Four of these soften the landings of a 44 kg drone, one at each end of two skid tubes. The tubes are aluminium, 20 mm in diameter, and lie level. From each tube's end there are 210 mm free before a leg fitting, which reaches 13.5 mm below the tube's axis. That fitting must not rub on the ground while the drone stands.

Standing, each sleeve carries 108 N; in a hard landing, 324 N. Paving, gravel and wet grass will wear it, so the depot has to be able to pull it off and push on a new one by hand. Yearly need: 400.

This is a wearing part, so it should be cheap and need no fastener. Extruded foam tube, sawn to length, needs no tooling.

The bore is 19.4 mm. Stretched over the 20 mm tube, it grips by itself and still comes off by hand. An outside diameter of 40 mm puts 10 mm of foam under the tube and holds the leg fitting 20 - 13.5 = 6.5 mm off the ground before the foam sinks. How much of that remains when standing depends on the foam's grade and has to be tested. In a hard landing the fitting may touch.

At 160 mm long it spreads the load and stays 50 mm short of the fitting.

The model, in CadQuery:

```python
"""Skid sleeve."""

import cadquery as cq

FOAM_D = 40
FOAM_BORE = 19.4  # stretched over the skid
FOAM_L = 160

result = cq.Workplane("XY").circle(FOAM_D / 2).circle(FOAM_BORE / 2).extrude(FOAM_L)
```
